Root of a prosthetic thumb: the fixed piece in which the thumb's bending joint turns. Datum: joint axis x; z along the straight thumb, y to its back.

- Behind it: a carrier 15 mm wide with a flat face at z −18.5 and a shelf at y −14. One M3 screw comes through the face at y −9.8 and reaches in 5 mm.
- Moving part: a gear bracket 10 mm wide, reaching down to y −6.7 when straight. Its tail sweeps a radius of 15.8 mm. From z 6 it widens to a plate 14.4 mm wide, whose underside is flat over 11.5 mm between rounded corners. It bends 88° towards −y and must then meet a stop with that flat underside, at y 3.3 when straight.
- A fixed worm wheel, 5 mm wide, sits inside the bracket on a 3 mm spindle. A 3 mm pin, 14 mm long, at y −4.4, z 0.5 keeps it from turning.
- A guard on the −x side needs M2 threads at y 0.5, z −15.8 and at y −5.5, z −16. A shroud needs one on each side at y −10.2, z −10.
- Load: 35 N along y, 79 mm from the axis.
- 300 a year.

35 N at 79 mm is 2.8 N·m, all of it held by the wheel's pin at 4.4 mm from the axis: about 620 N. A fork with two cheeks shares that. Each is 2.35 mm thick; the pin fills 1.85 mm of that, so its hole sees 310 N / 5.55 mm² = 56 MPa. 7075-T6 has ample strength, and milling gives the close bores; at 300 a year nothing else is worth a tool.

The pocket is 10.3 mm wide. Its floor at y −7 and its end at z −16.1 each clear the bracket by 0.3 mm. The cheeks' front edges are cut to the line where the bracket's underside lies at 89°, so the thumb stalls on both cheeks 1° past its travel.

The spindle's head sinks into one cheek and its thread holds in the other. The pin's hole is reamed 0.02 mm under size for a press fit. The base and one side lie flat on the carrier's face and shelf, so a single M3 screw is enough.

The model, in CadQuery:

```python
"""Thumb block."""

import cadquery as cq

PX = (1, 0, 0)
NX = (-1, 0, 0)
PY = (0, 1, 0)
PZ = (0, 0, 1)
COARSE = {1.6: 0.35, 2: 0.4, 2.5: 0.45, 3: 0.5, 4: 0.7}
TIGHT = 0.02  # how much smaller a hole is than what is pressed into it
REAMER_ROOM, TAP_ROOM = 0.6, 1.6  # drilled past a reamer, and past a tap in pitches


def flat(at, way, d, depth):
    return "flat", at, way, d, depth, 0


def reamed(at, way, d, depth):
    return "ream", at, way, d, depth, 0


def tapped(at, way, d, depth, pitch=0):
    return "tap", at, way, d, depth, pitch or COARSE[d]


def spot(place, *p):
    """A point of a frame, in the frame that holds it."""
    return (place * cq.Location(p)).toTuple()[0]


THUMB_RANGE = 88
SPINDLE_D = 3
LOCK_PIN_D, LOCK_PIN_Y, LOCK_PIN_Z = 3, -4.4, 0.5  # the pin holds the wheel against all the load on a digit
SLOT_W = 3.9
PALM_Y = 3.3
BLOCK_W = 15
BLOCK_BACK = 3
POCKET_W = 10.3
POCKET_FLOOR = -7
POCKET_END = -16.1
BLOCK_NOSE = (BLOCK_BACK, 4.5)
SPINDLE_HEAD = 1.2
SPINDLE_HOLES = [
    flat((BLOCK_W / 2, 0, 0), NX, 4.6, SPINDLE_HEAD),
    reamed((BLOCK_W / 2, 0, 0), NX, SPINDLE_D, 3),
    tapped((-POCKET_W / 2, 0, 0), NX, SPINDLE_D, 3.5),
]
LOCK_PIN_HOLE = reamed((BLOCK_W / 2, LOCK_PIN_Y, LOCK_PIN_Z), NX, LOCK_PIN_D - TIGHT, BLOCK_W + 0.5)
THUMB_OUT = 15
THUMB_UP = 27.5
PAD_X = 3.5
ARM_FROM = 41.5
THUMB_BASE, THUMB_TOP, THUMB_SCREW_Y = -THUMB_OUT - PAD_X, THUMB_UP - ARM_FROM, -9.8
THUMB_STOP = [
    (*spot(cq.Location((0, 0, 0), PX, THUMB_RANGE + 1), 0, PALM_Y, z)[1:], r) for z, r in ((5, 5), (8.4, 1))
]  # cheeks that the bracket stalls on
GUARD_SCREWS = [(0.5, -15.8), (-5.5, -16)]
SHROUD_SCREW = (-10.2, -10)
THUMB_BLOCK_HOLES = [
    tapped((0, THUMB_SCREW_Y, THUMB_BASE), PZ, 3, 5.8),
    *[tapped((-BLOCK_W / 2, y, z), PX, 2, 3.4) for y, z in GUARD_SCREWS],
    tapped((-BLOCK_W / 2, *SHROUD_SCREW), PX, 2, 4),
    tapped((BLOCK_W / 2, *SHROUD_SCREW), NX, 2, 4),
]


def outline(corners):
    """A closed outline through corners (u, v) or (u, v, radius)."""
    points = [c[:2] for c in corners]
    sketch = cq.Sketch().polygon([*points, points[0]])
    for u, v, radius in (c for c in corners if len(c) > 2):
        sketch = sketch.vertices(cq.selectors.NearestToPointSelector((u, v, 0))).fillet(radius).reset()
    return sketch


def box(u0, u1, v0, v1, radius):
    return outline([(u0, v0, radius), (u1, v0, radius), (u1, v1, radius), (u0, v1, radius)])


def along_x(sketch, x0, x1):
    """Extrudes a sketch in (y, z)."""
    return cq.Workplane("YZ", origin=(x0, 0, 0)).placeSketch(sketch).extrude(x1 - x0)


def along_y(sketch, y0, y1):
    """Extrudes a sketch in (x, z)."""
    return cq.Workplane("XZ", origin=(0, y1, 0)).placeSketch(sketch).extrude(y1 - y0)


def drill_depth(kind, depth, pitch):
    """How deep the drill's full diameter goes before the reamer or tap."""
    return depth + (TAP_ROOM * pitch if pitch else REAMER_ROOM * (kind == "ream"))


def bore(body, holes):
    for kind, at, way, d, depth, pitch in holes:
        r, deep = d / 2, drill_depth(kind, depth, pitch)
        core = (d - pitch) / 2 if pitch else r - 0.05 * (kind == "ream")
        steps = [(r, 0), (r, depth)] + ([(core, depth), (core, deep)] if deep > depth else [])
        point = 0 if kind == "flat" else 0.6 * core
        profile = [(0, 0), *steps, (0, deep + point)]
        plane = cq.Plane(at, PY, cq.Vector(PY).cross(cq.Vector(way)))
        body = body.cut(cq.Workplane(plane).polyline(profile).close().revolve(360, (0, 0), (0, 1)))
    return body


def knuckle_fork(body, base):
    pocket = outline([
        (-POCKET_W / 2, 9),
        (-POCKET_W / 2, POCKET_END, 3.2),
        (POCKET_W / 2, POCKET_END, 3.2),
        (POCKET_W / 2, 9),
    ])
    window = box(-SLOT_W / 2, SLOT_W / 2, -4.5, 8, 1.6)  # window over the wheel
    body = body.cut(along_y(pocket, POCKET_FLOOR, BLOCK_BACK)).cut(along_y(window, base, POCKET_FLOOR))
    return bore(body, [*SPINDLE_HOLES, LOCK_PIN_HOLE])


side = outline([
    (BLOCK_BACK, THUMB_BASE),
    (*BLOCK_NOSE, 2.8),
    (-2, BLOCK_NOSE[1], 3),
    *THUMB_STOP,
    (THUMB_TOP, -11, 12),
    (THUMB_TOP, THUMB_BASE, 1.7),
])
block = along_x(side, -BLOCK_W / 2, BLOCK_W / 2)
block = knuckle_fork(block, THUMB_TOP)
block = bore(block, THUMB_BLOCK_HOLES)

result = block
```
